Water gets in round the lid's hinges at the back of the robot. This piece must catch it and also carry the equipment bay's rim across the rear.

Datum: the top edge of the rear beam's inner face. Distances run forward, heights up.
- The tub's side walls are 366.7 mm apart inside, with their rims at +14.3.
- From the beam to 21 mm forward, those walls are cut down to −8.6, so water can leave on either side.
- The shut lid carries a foam seal, 4 thick and 10 wide, from 19 to 29 forward. Its free underside is at +13.0.
- The battery lifts out past a plane 33.5 forward.

Tub and beam are welded 5052 sheet, coated afterwards. The load is the seal's squeeze and a leaning hand. We need 400 a year.

An L of folded sheet does both jobs: the floor is the gutter and the upright is the rim. I use 5052-H32, like the tub, so it can be welded in along its edges and coated with the rest. It is 1.9 mm thick, laser cut, with one bend.

The floor's top lies at −8.6, flush with the cuts in the side walls, so no step holds water back when the robot leans. The beam forms the gutter's rear wall.

The upright's front face is 25 mm from the beam. That puts the edge in the middle of the foam seal, with about 4 mm of foam on each side, and leaves 8.5 mm for the battery to pass. Its top is at +14.3, level with the side rims, and squeezes the foam by 1.3 mm, a third of its thickness. The length is the full 366.7 mm between the walls, which leaves only weld seams to seal.

The model, in CadQuery:

```python
"""Rear gutter. x is forward, y to the left, z up; the brief's datum, the beam's top inner edge, lies at x = -306, z = 124.48."""

import cadquery as cq

PLATE = 2.66
SKIN = 1.9
BAY_X = 306
TUB_Y = 186
COAMING = 138.8
TUB_IN = TUB_Y - PLATE
GUTTER_X, GUTTER_Z = -281, 114

gutter = (
    cq.Workplane("XZ")
    .moveTo(-BAY_X, GUTTER_Z)
    .lineTo(GUTTER_X - 2 * SKIN, GUTTER_Z)
    .tangentArcPoint((GUTTER_X, GUTTER_Z + 2 * SKIN), relative=False)
    .lineTo(GUTTER_X, COAMING)
    .lineTo(GUTTER_X - SKIN, COAMING)
    .lineTo(GUTTER_X - SKIN, GUTTER_Z + 2 * SKIN)
    .tangentArcPoint((GUTTER_X - 2 * SKIN, GUTTER_Z + SKIN), relative=False)
    .lineTo(-BAY_X, GUTTER_Z + SKIN)
    .close()
    .extrude(TUB_IN, both=True)
)

result = gutter
```
